The toy jet needs a cockpit canopy on top of its foam nose. It is trim: it carries nothing, but it gets knocked when the nose meets a wall, and it sits far forward, so keep it light.

The seat is a flat recess in the foam. Measure from a point on its centreline 1 mm behind its front end. The recess runs from -1 to 49 mm, 2 mm wide at the front and swelling to 23.6 mm at the rear. Two holes, 1.6 mm across and at least 3 deep, lie on the centreline at 16 and 39 mm, square to the seat. Contact adhesive for foam is available on the line. It should read as dark glass with a windscreen frame. We need 100,000 a year.

Light, glossy and stiff enough for knocks points to a thin shell, injection moulded in black ABS, whose surface comes glossy from the tool without paint.

The shell is 48 mm long and 21.6 wide at the rear, which leaves a 1 mm seam inside the recess that absorbs the foam's size scatter. A 2 mm skirt carries a low arch with up to 3.5 mm of crown. Walls are about 1 mm and the underside is open, so nothing hooks on the core. Upright, the skirt and the rear wall, which is 4.4 mm high, would drag on the core and scuff the gloss, so both faces of each lean about 1° inwards from the rim up; that takes less than 0.1 mm at the top and leaves the rim and its seam as they are.

A narrow raised bow 10.5 mm from the tip marks the windscreen frame. Two pegs under the crown reach 2.4 mm into the foam. They taper from about 1.44 mm at the rim, so they enter the 1.6 holes freely and only locate the canopy while the glue holds it. Solid roots, 1.6 mm thick under a 1 mm crown, would leave two sink marks in the dark glass, so each peg is a cross of webs within the same outline, 0.6 mm thick at the crown and drafted to 0.48 at the tip.

CAD program (CadQuery, mm):

```python
"""Canopy."""

import math
import cadquery as cq

DRAFT = 1
CANOPY_SKIRT = 2
CANOPY = [(0, 0.8, 0.2), (5, 3.7, 1.4), (11, 6, 2.7), (22, 8.7, 3.5), (35, 10.3, 3.3), (48, 10.8, 2.4)]   # along, half width, crown
CANOPY_BOW = 10.5
CANOPY_PEGS = (16, 39)
PEG_D, PEG_LONG = 1.6, 2.4              # pegs of the trim in the foam
PEG_WEB = 0.6                           # the pegs are crosses of webs, so that the crown does not sink
LEAN = math.tan(math.radians(DRAFT))


def pin(x, y, d, z0, z1, lean=LEAN):
    """A round pin with draft: d across at z0, and narrower by lean towards z1."""
    high = abs(z1 - z0)
    cone = cq.Solid.makeCone(d / 2, d / 2 - lean * high, high, cq.Vector(x, y, z0), cq.Vector(0, 0, z1 - z0))
    # the seam lies between the webs
    return cq.Workplane(obj=cone.rotate(cq.Vector(x, y, 0), cq.Vector(x, y, 1), 45))


def frustum(x0, x1, y0, y1, z0, z1, lean=LEAN):
    """A block with draft: x0 to x1 by y0 to y1 at z0, and narrower by lean towards z1."""
    at = cq.Plane(origin=((x0 + x1) / 2, (y0 + y1) / 2, z0), xDir=(1, 0, 0), normal=(0, 0, z1 - z0))
    return cq.Workplane(at).rect(x1 - x0, y1 - y0).extrude(abs(z1 - z0), taper=math.degrees(math.atan(lean)))


def evenly(rows, count):
    """Rows at even steps, on curves that pass through the given ones without overshoot."""
    steps = [math.hypot(b[0] - a[0], 2 * (b[1] - a[1])) ** 0.7 for a, b in zip(rows, rows[1:])]
    rates = [[(v - u) / h for u, v in zip(a, b)] for a, b, h in zip(rows, rows[1:], steps)]
    slopes = [rates[0], *([2 * p * q / (p + q) if p * q > 0 else 0 for p, q in zip(a, b)] for a, b in zip(rates, rates[1:])), rates[-1]]
    for i in range(count):
        s, k = i * sum(steps) / (count - 1), 0
        while k < len(steps) - 1 and s > steps[k]:
            s, k = s - steps[k], k + 1
        t, h = s / steps[k], steps[k]
        yield [(1 + 2 * t) * (1 - t) ** 2 * a + t * (1 - t) ** 2 * h * p + t * t * (3 - 2 * t) * b + t * t * (t - 1) * h * q
               for a, b, p, q in zip(rows[k], rows[k + 1], slopes[k], slopes[k + 1])]


def canopy_section(x, half, crown, inset=0, tilt=None):
    """A low arch on a skirt with draft; with inset, the room under it. It tilts along x, so that the end walls have draft too."""
    tilt = LEAN * (1 - 2 * x / CANOPY[-1][0]) if tilt is None else tilt
    low, eave = -inset, CANOPY_SKIRT - 0.7 * inset
    at = lambda side, z: cq.Vector(x + tilt * z, side * (half - inset - LEAN * z), z)
    arch = cq.Edge.makeThreePointArc(at(1, eave), at(0, CANOPY_SKIRT + crown - inset), at(-1, eave))
    skirt = cq.Wire.makePolygon([at(-1, eave), at(-1, low), at(1, low), at(1, eave)])
    return cq.Wire.assembleEdges([arch, *skirt.Edges()])


def loft(sections):
    return cq.Workplane(obj=cq.Solid.makeLoft(sections))


rows = list(evenly(CANOPY, 12))
beyond = (
    cq.Workplane(cq.Plane(origin=(CANOPY[-1][0] - 1, 0, 0), xDir=(0, 1, 0), normal=(1, 0, LEAN)))
    .rect(60, 60)
    .extrude(10)
)
canopy_room = loft([canopy_section(*row, 1) for row in rows[1:]]).cut(beyond)

part = loft([canopy_section(*row) for row in rows]).cut(canopy_room)

# the windscreen's bow, narrower towards its top
bow = [canopy_section(CANOPY_BOW + dx, CANOPY[2][1] - 0.25 + 0.3 * dx, CANOPY[2][2] + 0.35 + 0.15 * dx, 0, -2 * dx * LEAN) for dx in (-0.5, 0.5)]
part = part.union(loft(bow).cut(canopy_room))

root, web = CANOPY_SKIRT + 2.5, PEG_WEB / 2
for x in CANOPY_PEGS:
    for dx, dy in ((PEG_D, web), (web, PEG_D)):     # the two webs of the cross
        part = part.union(
            pin(x, 0, PEG_D, root, -PEG_LONG).intersect(frustum(x - dx, x + dx, -dy, dy, root, -PEG_LONG, LEAN / 2))
        )

result = part
```
